If a robot's turret overruns 170° to either side of straight ahead, this part has to stop it. Under the turret hangs a round steel dog, 24 mm across and 127 mm from the axis, which reaches from 66 down to 50 mm above the part's seat on the iron base. The seat is 28 by 100 mm, centred 127 mm behind the axis, with two M10 threads 64 mm apart across it; a reducer 224 mm across turns inside it, and the turret's floor passes 66 mm up. The drive can push with 1,200 N·m at its peak, in a dusty hall, and 1,500 parts are needed a year.

At 127 mm, 1,200 N·m makes 9.4 kN on the post, so bending governs. I cut an upside-down T by laser from 25 mm plate; the only other machining is two screw holes.

The post is 18 mm wide. The dog touches it when their middles are 9 + 12 = 21 mm apart, which is 9.5° from the post, or 170.5° of turn. It stands 64 mm high, overlaps the dog by 14 and clears the turret by 2. The 25 mm thickness leaves 2.5 mm to the reducer.

The push acts about 36.5 mm above the top of the 8.5 mm root fillets: 9,400 × 36.5 / (25 × 18² / 6) = 254 MPa. S235 would yield there, so the plate is 42CrMo4. The foot is 84 mm long and 12 thick, which sets the screws well outside the fillets.

The model, in FreeCAD:

```python
"""J1 stopper."""

import FreeCAD as App
import Part
from FreeCAD import Vector


def both_u(corners):
    """The right half of an outline, completed by its mirror image."""
    return corners + [(-p[0], *p[1:]) for p in corners[::-1] if p[0]]


CLEAR = {3: 3.4, 4: 4.5, 5: 5.5, 6: 6.6, 8: 9, 10: 11, 12: 13, 16: 18}
STOPPER = (25, 42, 12, 9, 64)  # thick, half length, foot, half width of the post, high
STOPPER_HOLES = [(0, -32), (0, 32)]


def prism(corners, a, b):
    """Extrudes the outline (y, z, radius) from x = a to x = b and rounds its corners."""
    points = [Vector(a, *p[:2]) for p in corners]
    body = Part.Face(Part.makePolygon(points + points[:1])).extrude(Vector(b - a, 0, 0))
    for y, z, *radius in corners:
        if radius:
            middle = Vector((a + b) / 2, y, z)
            edges = [e for e in body.Edges if (e.CenterOfMass - middle).Length < 1e-4]
            body = body.makeFillet(radius[0], edges)
    return body


def stopper_outline():
    _, long, foot, post, high = STOPPER
    return both_u([(long, 0), (long, foot, 2), (post, foot, 8.5), (post, high, 3)])


stopper = prism(stopper_outline(), -STOPPER[0] / 2, STOPPER[0] / 2)
holes = [Part.makeCylinder(CLEAR[10] / 2, STOPPER[2] + 2, Vector(x, y, -1)) for x, y in STOPPER_HOLES]

result = stopper.cut(holes)
Part.show(result)
```
